- The load floor of an open site cart.
- Datum: the cart's centreline and the box's front face.
- It lies on a 700 × 1,000 mm frame of 30 mm wide rails with 24 mm corner radii, and on 30 mm cross members at 395, 655 and 910 mm. Two ledges run lengthwise between these, from 208 to 238 mm each side.
- A lift-out hatch, 439 × 504 mm and 3 mm thick with 30 mm corners, is centred at 652.5 mm and must lie flush.
- M8 screws: 335 mm each side at 15 and 985 mm; 220 mm each side at 395 and 910 mm. The latter hold lashing straps 24 mm wide.
- Load: 100 kg, at worst on one foot of 60 × 60 mm.
- Rain falls in. Every kilogram counts.
- 50 a year.

Mass and rain point to aluminium: 5052-H32, 3 mm thick and laser cut. The same sheet in steel would weigh almost three times as much.

The outline is 696 × 996 mm, 2 mm inside the frame all round. The hatch's opening is 440 × 505 mm. Its ends lap 20 mm onto the first and last cross members, and its sides 18 mm onto the ledges. The 30 mm corners matter: a square corner would leave only 0.5 mm beside the M8 holes and would undercut the lashing straps.

Four 8 mm holes, 290 mm each side at 90 and 820 mm, let the rain out.

The front bay is the weak place, with 350 mm clear. All 1,000 N on one foot gives about 180 MPa by a plate formula that ignores the sheet's stretching, above the 160 MPa or so at which 5052-H32 may already yield. A spread load is harmless; the single foot has to be tested.

The part in CadQuery (millimetres):

```python
"""Floor. The origin is its middle, 500 mm behind the box's front face; y runs rearward, and the underside is z = 0."""

import cadquery as cq

CLEAR = {3: 3.4, 4: 4.5, 5: 5.5, 6: 6.6, 8: 9}  # clearance holes, ISO 273
CELL = 30
BEARER_Y = (395, 655, 910)
CORNER_R = 24
FLOOR_T = 3
FLOOR_IN = 2
DRAIN_D = 8
DRAIN_AT = (290, 90)
HATCH_W = 440
HATCH_R = 30
HATCH_Y = (BEARER_Y[0] + 5, BEARER_Y[2] - 5)
BOX_W = 700
BOX_L = 1000
TUBE = 30
EDGE_X = BOX_W / 2 - TUBE / 2
FRAME_X = 220
both_sides = lambda points: [(s * x, y) for x, y in points for s in (1, -1)]


def plate(w, h, r, t):
    """A flat rounded rectangle about the origin."""
    return cq.Workplane("XY").box(w, h, t, centered=(True, True, False)).edges("|Z").fillet(r)


POSTS_AT = both_sides([(FRAME_X, BEARER_Y[0]), (FRAME_X, BEARER_Y[2])])
CORNERS_AT = both_sides([(EDGE_X, BOX_L - CELL / 2), (EDGE_X, CELL / 2)])
HATCH_MIDDLE, HATCH_L = sum(HATCH_Y) / 2, HATCH_Y[1] - HATCH_Y[0]

drains = both_sides([DRAIN_AT, (DRAIN_AT[0], BEARER_Y[2] - DRAIN_AT[1])])
hatch = plate(HATCH_W, HATCH_L, HATCH_R, FLOOR_T).translate((0, HATCH_MIDDLE - BOX_L / 2, 0))

result = (
    plate(BOX_W - 2 * FLOOR_IN, BOX_L - 2 * FLOOR_IN, CORNER_R - FLOOR_IN, FLOOR_T)
    .faces(">Z")
    .workplane(origin=(0, 0, 0))
    .pushPoints([(x, y - BOX_L / 2) for x, y in POSTS_AT + CORNERS_AT])
    .hole(CLEAR[8])
    .faces(">Z")
    .workplane(origin=(0, 0, 0))
    .pushPoints([(x, y - BOX_L / 2) for x, y in drains])
    .hole(DRAIN_D)
    .cut(hatch)
)
```
